A laser scanner hangs under a flat deck in a robot's base and must come out from the end, without anyone reaching above the deck. Design the piece that holds it.

Datum: the deck's underside and the scanner's centreline. The scanner is 70 wide, 36 high and weighs 0.23 kg. Its front face has two M3 threads at ±22, 17 below the deck. On either side a fixed block, 16 wide and 25 high, ends flush with that face and has an M4 thread at ±44, also 17 down. The scanner's top must finish flat against the deck, since the deck is what levels the beam; allow for a few tenths of error between the threads. All screws are driven from the front. Indoor use, 400 a year.

All four threads lie in one plane and on one line, so a flat strip is enough and nothing needs folding. I cut it by laser from 3 mm 5052 aluminium and deburr it. The scanner weighs only 2.3 N, so the screws set the size and strength does not.

The strip is 106 × 20 with 3 mm corners. That leaves 6.75 of metal beyond each outer hole, and it stays within the scanner's height, from 7 to 27 below the deck.

The inner holes are 3.4 for the M3 screws and the outer ones 4.5 for the M4. The strip is first screwed to the scanner on the bench, with the inner screws left loose. In the robot the scanner is pressed up against the deck while the outer screws are tightened, and then the inner ones. The outer holes have 0.25 of play all round and the inner ones 0.2. Together they take up 0.45 of error in the threads' height, so the deck does the levelling. If the inner screws were tightened on the bench, the strip could sit tilted with its outer holes 0.4 off, which is more than their own play. Strip and scanner come out together.

The part in CadQuery (millimetres):

```python
"""Lidar bracket. Comes out with its lidar. The lidar's top is held against the deck, which levels it, while the outer screws and then the inner ones are tightened.

Drawn lying on its back: z = 0 rests on the lidar's front face, y points up, and the origin is on the lidar's centreline, 17 below the deck."""

import cadquery as cq

CLEAR = {3: 3.4, 4: 4.5, 5: 5.5, 6: 6.6, 8: 9}
LIDAR_HOLES = 44
LIDAR_BRACKET = (106, 20, 3)
LIDAR_HANGER_Y = 44
BOTH = (1, -1)

result = (
    cq.Workplane("XY")
    .box(*LIDAR_BRACKET, centered=(True, True, False))
    .edges("|Z")
    .fillet(3)
    .faces(">Z")
    .workplane(origin=(0, 0, 0))
    .pushPoints([(k * LIDAR_HOLES / 2, 0) for k in BOTH])
    .hole(CLEAR[3])
    .faces(">Z")
    .workplane(origin=(0, 0, 0))
    .pushPoints([(k * LIDAR_HANGER_Y, 0) for k in BOTH])
    .hole(CLEAR[4])
)
```
